- One of three equal supports under a battery tray that is hung in a cart by its ends, and stood on the workshop floor when it's lifted out.
- The tray's floor is 5 mm steel sheet, 1,068 mm long. It is flat for 838 mm across, between the bends of its side walls.
- It holds 24 cells of 27 kg. The side walls are stiff; the floor between them is not.
- In the cart, the tray's underside is 74 mm above the ground, and nothing may hang below 50 mm.
- Acid may drip on it, and it gets dragged a little on concrete.
- 180 a year.

The tray's floor needs help across its width. A third of the cells weighs 2.1 kN. On a 356 mm strip of bare 5 mm sheet, spanning 838 mm, that would sag about 21 mm.

A flat bar of 80 × 12 mm, welded under the strip, works together with it and brings the sag to about 1.3 mm, at some 42 MPa. Mild steel S235 is therefore plenty, and it welds to the tray without trouble.

The bar is 838 mm long, so it lies on the whole flat and stops where the bends begin. At 12 mm thick it hangs 62 mm above the ground. When the tray is set down, the bar takes the scraping and the thinner sheet stays off the concrete.

It's stock flat bar with two saw cuts and no holes, painted together with the tray.

CAD program (build123d, mm):

```python
"""Tray skid."""

from build123d import *

EDGE_BREAK = 0.5  # cut edges that a hand meets are broken at 45 degrees before painting
CELL = (176, 210, 330)
CELL_GAP = 2
ROWS = 4
TRAY_T = 5
TRAY_R = 5
SKID_W = 80
SKID_T = 12
CELL_PITCH_Y = CELL[1] + CELL_GAP
TRAY_W = ROWS * CELL_PITCH_Y + 2 * TRAY_T


def cut_circles(places, d):
    with Locations(*places):
        Circle(d / 2, mode=Mode.SUBTRACT)


def cut_edges(face, window=None):
    """The outline and the windows of a plate's face, without its round holes; or only the window at (x, y)."""
    if window:
        return face.inner_wires().sort_by_distance(window)[:1]
    return [wire for wire in (face.outer_wire(), *face.inner_wires()) if wire.edges().filter_by(GeomType.LINE)]


def break_edges(part, window=None):
    """Chamfers a flat plate's cut edges on both faces."""
    faces = part.faces().sort_by(Axis.Z)
    chamfer([edge for face in (faces[0], faces[-1]) for wire in cut_edges(face, window) for edge in wire.edges()], EDGE_BREAK)


def plate(width, length, thickness, *holes, corner=0, broken=False):
    """A rectangle lying on z = 0, with holes (places, diameter)."""
    with BuildPart() as part:
        with BuildSketch() as outline:
            Rectangle(width, length)
            if corner:
                fillet(outline.vertices(), corner)
            for places, d in holes:
                cut_circles(places, d)
        extrude(amount=thickness)
        if broken:
            break_edges(part)
    return part.part


result = plate(SKID_W, TRAY_W - 2 * (TRAY_T + TRAY_R), SKID_T)
```
